- Carries a six-axis arm on a mobile robot's frame, with two line take-ups hanging below.
- Datum: arm axis in the top face; x across, y along the robot, mm.
- Support: two steel bars along x, 31.75 wide, centred at y = −93 and +92, with M8 threads at x = ±175.
- Arm foot on top, 172 across: four M8 screws reaching 18.5 down, on a 155 circle at 45°; two 6 mm dowels at (0, ±77.5), 14 deep.
- Arm cables pass at the centre through a 50 mm opening. A line bush with a 25 mm shank passes at (−100, 14).
- Four guide rods with M8 studs hang at x = −187 and −153, y = −23.4 and 51.4.
- Four M4 cover posts at (±80, ±82), studs 8 long.
- Load: 200 N m of tilting in any direction, plus 290 N down.
- 50 needed yearly.

The foot's screws set the thickness. They reach 18.5 mm down, and 19.05 mm plate holds all of that in thread, with nothing standing out below. The 14 mm dowel holes also stay blind.

Strength follows easily. Across the cable opening and the bush hole about 333 mm of width is left, so the modulus is 333 x 19.05²/6 = 20,100 mm³, and 200 N m gives 10 MPa. Aluminium 6061-T6 is enough.

The outline is 400 x 216.75, so the plate covers both bars to their outer edges. Laser cutting makes the outline and the two large openings. The bolt holes, threads and dowel holes are made in one jig, because the foot's position depends on them. The bush hole is 25.4 mm, which leaves its shank 0.4 of play.

The part in CadQuery (millimetres):

```python
"""Arm plate. The origin is on the arm's axis, in the top face."""

import math
import cadquery as cq

THIN = 1.52
TUBE = 31.75
THICK_PLATE = 19.05
THREADS = {2.5: (0.45, 2.05, 2.9, 4.5), 3: (0.5, 2.5, 3.4, 5.5), 4: (0.7, 3.3, 4.5, 7), 5: (0.8, 4.2, 5.5, 8.5), 6: (1, 5, 6.6, 10), 8: (1.25, 6.8, 9, 13), 10: (1.5, 8.5, 11, 16)}
FOOT_COVER_SCREWS = (160, 164)
GROMMET_AT = (-100, 14)
ENTRY_SHANK = (25, 25)
ENTRY_PLAY = 0.4
POST_Y = 345
MID_POST_Y = -160
ARM_Y = -252
ARM_PLATE, ARM_BOLT_X, ARM_CABLE_HOLE = (400, POST_Y + MID_POST_Y + TUBE), 175, 50
FOOT_PIN_DEEP = 14
ARM_PLATE_Y = (MID_POST_Y - POST_Y) / 2
SHEAVE_D = 140
SHEAVE_WIDE = 14
SHEAVE_NECK = 3
SHEAVE_ASIDE = 10
SHEAVE_X, LINES_Y = GROMMET_AT[0] - SHEAVE_D / 2, ARM_Y + GROMMET_AT[1]
WEIGHT = (50.8, 55, 31.75)
WEIGHT_RODS = 34
FOOT_PCD = 155
SIDES = (-1, 1)


def sin(degrees):
    return math.sin(math.radians(degrees))


def cos(degrees):
    return math.cos(math.radians(degrees))


def clear(size):
    return THREADS[size][2]


def corners(x, y, at=(0, 0)):
    """The four corners of a rectangle of holes."""
    return [(at[0] + a * x / 2, at[1] + b * y / 2) for a in SIDES for b in SIDES]


def circle_of(count, r, start=0):
    return [(r * cos(start + 360 * k / count), r * sin(start + 360 * k / count)) for k in range(count)]


def drill(body, spots, d, depth=None):
    return body.copyWorkplane(cq.Workplane("XY")).pushPoints(spots).hole(d, depth)


def tap(body, spots, size, engaged):
    """A blind thread for a screw that goes in so far; thread and pilot run on 1.6 and 3.3 pitches."""
    pitch, core = THREADS[size][:2]
    body = drill(body, spots, size, round(engaged + 1.6 * pitch, 1))
    return drill(body, spots, core, round(engaged + 3.3 * pitch, 1))


ARM_BOLTS = corners(2 * ARM_BOLT_X, POST_Y + MID_POST_Y, (0, ARM_PLATE_Y))
STUD_FACE = SHEAVE_WIDE / 2 + SHEAVE_NECK  # from its sheave's middle
WEIGHT_FACE = STUD_FACE + THIN
SHEAVE_RODS = [(SHEAVE_X + a * WEIGHT_RODS / 2, LINES_Y + s * (SHEAVE_ASIDE + WEIGHT_FACE + WEIGHT[2] / 2)) for s in SIDES for a in SIDES]
FOOT_BOLTS, FOOT_PINS = circle_of(4, FOOT_PCD / 2, 45), circle_of(2, FOOT_PCD / 2, 90)

plate = (
    cq.Workplane("XY")
    .center(0, ARM_PLATE_Y - ARM_Y)
    .rect(*ARM_PLATE)
    .extrude(-THICK_PLATE)
    .edges("|Z")
    .fillet(10)
)
for d, spots in ((ARM_CABLE_HOLE, [(0, 0)]), (ENTRY_SHANK[0] + ENTRY_PLAY, [GROMMET_AT]), (clear(8), [(x, y - ARM_Y) for x, y in ARM_BOLTS]), (8, FOOT_BOLTS),
                 (8, [(x, y - ARM_Y) for x, y in SHEAVE_RODS])):
    plate = drill(plate, spots, d)
plate = drill(plate, FOOT_PINS, 6, FOOT_PIN_DEEP)
plate = tap(plate, corners(*FOOT_COVER_SCREWS), 4, 8)

result = plate
```
